- One sheet of one tooth in a twelve-tooth motor stator. Each tooth is stacked 35 mm long and wound alone, then twelve close into a ring.
- Datum: shaft axis, tooth pointing along a radius; each tooth has 30° of the ring.
- Inside: a rotor 18.4 mm across turns at up to 5,000 rpm with eight poles, so the field alternates at 333 Hz.
- Outside: an aluminium housing bored 36.00 mm, heated to 180 °C for fitting. It must hold 0.95 N m when warm.
- A 2 mm pin in the housing reaches 0.45 mm into the back of one tooth.
- Each tooth carries 0.123 mWb. Its coil is eleven turns of wire, 0.88 mm over the enamel, on 0.2 mm of insulation.
- 5.04 million sheets a year.

Five million sheets a year call for a stamping die, and one stroke keeps joint, back and shoe true to each other. The sheet is 0.5 mm M400-50A, so 70 make the stack.

The tooth is 2.5 mm wide: 0.123 mWb over 2.5 × 35 mm is 1.4 T. The yoke narrows to 1.6 mm at the joints, where half the flux gives 1.1 T. That leaves the slot from 10.4 to 15.9 mm radius for the coil.

The bore is 19 mm, for a 0.3 mm running gap. The shoes leave 1.3 mm slot mouths, which is possible because no winding needle has to pass them.

The outside is 36.07 mm, for a shrink fit in the housing. A vee tongue 0.3 mm high on one end of the yoke enters a matching groove in the next tooth, so the ring closes in line. A 2.1 mm groove in the back takes the housing's pin, and the winder's chuck grips the same groove.

CAD program (CadQuery, mm):

```python
"""Stator lamination. One tooth with its shoe and its share of the yoke."""

import math
import cadquery as cq

FRAME = 40
STATOR_D, STATOR_BORE, SHRINK_FIT = 36, 19, 0.07
SHEET = 0.5
SLOTS, TOOTH_W, SLOT_MOUTH = 12, 2.5, 1.3
HALF_SLOT = 180 / SLOTS
SHOE_TIP, SHOE_BACK, SLOT_FLOOR, SLOT_R = 10, 10.4, 15.9, 0.4  # along the tooth, from the axis
TONGUE_R, TONGUE_W, TONGUE_H = 17.25, 1, 0.3  # a vee on one end of the yoke, and its groove in the other
BACK_GROOVE_W, BACK_GROOVE_DEEP = 2.1, 0.5  # the winder's chuck holds a segment by it; the top one takes the stator key


def on_joint(side, r, aside=0.0):
    """A point on the right (1) or left (-1) joint of the segment on +y, or so far clockwise from it."""
    a = math.radians(side * HALF_SLOT)
    return aside * math.cos(a) + r * math.sin(a), r * math.cos(a) - aside * math.sin(a)


def yoke_end(side):
    """From the slot outward: the tongue on the right, the groove on the left."""
    return [on_joint(side, SLOT_FLOOR / math.cos(math.radians(HALF_SLOT))), on_joint(side, TONGUE_R - TONGUE_W / 2),
            on_joint(side, TONGUE_R, TONGUE_H), on_joint(side, TONGUE_R + TONGUE_W / 2), on_joint(side, FRAME / 2)]


SHOE = (SHOE_TIP * math.tan(math.radians(HALF_SLOT)) - SLOT_MOUTH / 2 / math.cos(math.radians(HALF_SLOT)), SHOE_TIP)

flank = [on_joint(1, STATOR_BORE / 2 - 1, -SLOT_MOUTH / 2), SHOE, (TOOTH_W / 2, SHOE_BACK), (TOOTH_W / 2, SLOT_FLOOR)]
left_flank = [(-x, y) for x, y in flank[::-1]]

ring = cq.Workplane("XY").circle((STATOR_D + SHRINK_FIT) / 2).circle(STATOR_BORE / 2).extrude(SHEET)
back_groove = (
    cq.Workplane("XY", origin=(0, STATOR_D / 2, 0))
    .rect(BACK_GROOVE_W, 2 * BACK_GROOVE_DEEP)
    .extrude(SHEET)
    .edges("|Z")
    .fillet(SHEET / 4)
)

lamination = (
    cq.Workplane("XY")
    .polyline([*flank, *yoke_end(1), *yoke_end(-1)[::-1], *left_flank])
    .close()
    .extrude(SHEET)
    # the four corners at the ends of the tooth's sides
    .edges("|Z")
    .filter(lambda e: abs(abs(e.Center().x) - TOOTH_W / 2) < 1e-4)
    .fillet(SLOT_R)
    .intersect(ring)
    .cut(back_groove)
)

result = lamination
```
